Please design the rotating oil guard that sits outside each bearing pair of a grinding spindle. It throws off the oil leaving the bearings and, with a fixed lip, keeps it inside the head.

Measure outward from the outer face of the bearing's inner ring:

- Shaft: steel journal, 30.002 to 30.008 mm, full size up to 5.5 mm. The locknut that clamps your part is 38 mm across and needs the last 3 mm of that journal for its own centring.
- Bearing: inner ring 38 mm outside; fixed outer ring 47.5 mm inside, its face level with the datum.
- Cap: 48.5 mm bore, with its floor at 10 mm in front and 11 mm at the rear.
- Fixed lip: 43.07 mm outside, starting at 4 mm in front and 5 mm at the rear.

Running gaps should be 0.25 to 1 mm radially. Speed is 15,500 rpm, in thin oil, with up to 30 K of warming. One design serves both ends; we need 600 a year.

The part has to run true at 15,500 rpm and overlap a fixed lip without touching it. It is a shallow cup turned from 42CrMo4. Steel keeps its fit on the steel journal: aluminium, 30 K warmer, would add 30 x 12e-6 x 30 = 0.011 mm of play.

The 30.01 mm bore leaves 0.002 to 0.008 mm. Bore and both clamping faces are ground, because faces out of parallel would bend the shaft when the nut is tightened. The web is 2.5 mm thick, which leaves the nut its 3 mm of journal.

A hub 38 mm across and 1 mm high touches only the inner ring and gives oil a gap to leave by. The 47 mm rim clears the cap by 0.75 mm. Inside, at 44 mm, it clears the lip by 0.47 mm. It ends 8 mm out, so it covers 4 mm of the lip in front and 3 mm at the rear.

Rim stress from spinning at 38 m/s is about 7,850 x 38² = 11 MPa, so a 1.5 mm wall is ample.

The part in build123d (millimetres):

```python
"""Slinger."""

from build123d import *

CLOSE = 0.01
EDGE = 0.4
JOURNAL = 30
INNER_RING = 38
SLINGER_D, SLINGER_RIM, SLINGER_HUB, SLINGER_WEB, SLINGER_W = 47, 44, 1, 2.5, 8
SLINGER_OUT = [(INNER_RING, 0), (INNER_RING, SLINGER_HUB), (SLINGER_D, SLINGER_HUB, EDGE), (SLINGER_D, SLINGER_W, EDGE)]
SLINGER_IN = [(SLINGER_RIM, SLINGER_W), (SLINGER_RIM, SLINGER_WEB), (JOURNAL + CLOSE, SLINGER_WEB), (JOURNAL + CLOSE, 0)]


def half_section(corners):
    """The half section of a turned piece, in the XZ plane."""
    with BuildSketch() as section:
        with BuildLine():
            Polyline([(d / 2, z) for d, z, *_ in corners], close=True)
        make_face()
        for d, z, size in (c for c in corners if len(c) == 3):
            (chamfer if size > 0 else fillet)(section.vertices().sort_by_distance((d / 2, z))[0], abs(size))
    return (Plane.XZ * section.sketch).face()


with BuildPart() as slinger:
    revolve(half_section(SLINGER_OUT + SLINGER_IN))

result = slinger.part
```
